A soldering oven's hood is a 2 mm mild steel sheet box of about 32 kg. Two bars under its top, one in front and one behind, seat it on the cabinet's frame and hold it down.

- Lengths are measured from the middle of the hood's width. The top is flat for 535 mm to each side.
- Below each bar runs a square frame tube, 40 mm wide with 4 mm corner radii. Its upper face lies 10 mm under the sheet.
- Three M6 x 10 cap screws come up from inside the tube through its 2 mm wall, at -400, 0 and 400 mm.
- No screw may show on the hood, or touch the sheet from below.
- Each bar may have to carry half of the hood, about 160 N.
- Indoor use; the hood is painted.
- 60 bars a year.

The screws come from below and nothing may show on top, so the thread has to be under the sheet. The sheet alone would give an M6 screw only two turns. I therefore weld a flat bar under it and tap three M6 holes through the bar.

The bar is 10 mm thick, which fills the space between sheet and tube. Of each 10 mm screw, 2 mm pass the tube's wall and 8 mm hold in the bar, so the tip stays 2 mm below the sheet.

At 25 mm wide, the bar lies wholly on the tube's 32 mm flat and keeps 9.5 mm of steel on each side of a hole. Its length of 900 mm runs 50 mm past the outer screws.

S235 flat bar is stocked in this section, so it needs only sawing, drilling and tapping. It welds readily to the mild steel hood and is painted with it.

CAD program (FreeCAD, mm):

```python
"""Hood bar. Stiffens the top and takes the bolts from the frame."""

import FreeCAD as App
import Part
from FreeCAD import Vector

Z = Vector(0, 0, 1)
HOOD_BOLTS, HOOD_BAR = (-400, 0, 400), (900, 25, 10)


def block(x0, x1, y0, y1, z0, z1):
    return Part.makeBox(x1 - x0, y1 - y0, z1 - z0, Vector(x0, y0, z0))


def rods(starts, way, d, length):
    return [Part.makeCylinder(d / 2, length, Vector(*start), way) for start in starts]


long, wide, thick = HOOD_BAR
bar = block(-long / 2, long / 2, -wide / 2, wide / 2, -thick, 0)
bar = bar.cut(rods([(x, 0, 0) for x in HOOD_BOLTS], -Z, 6, thick))

result = bar
Part.show(result)
```
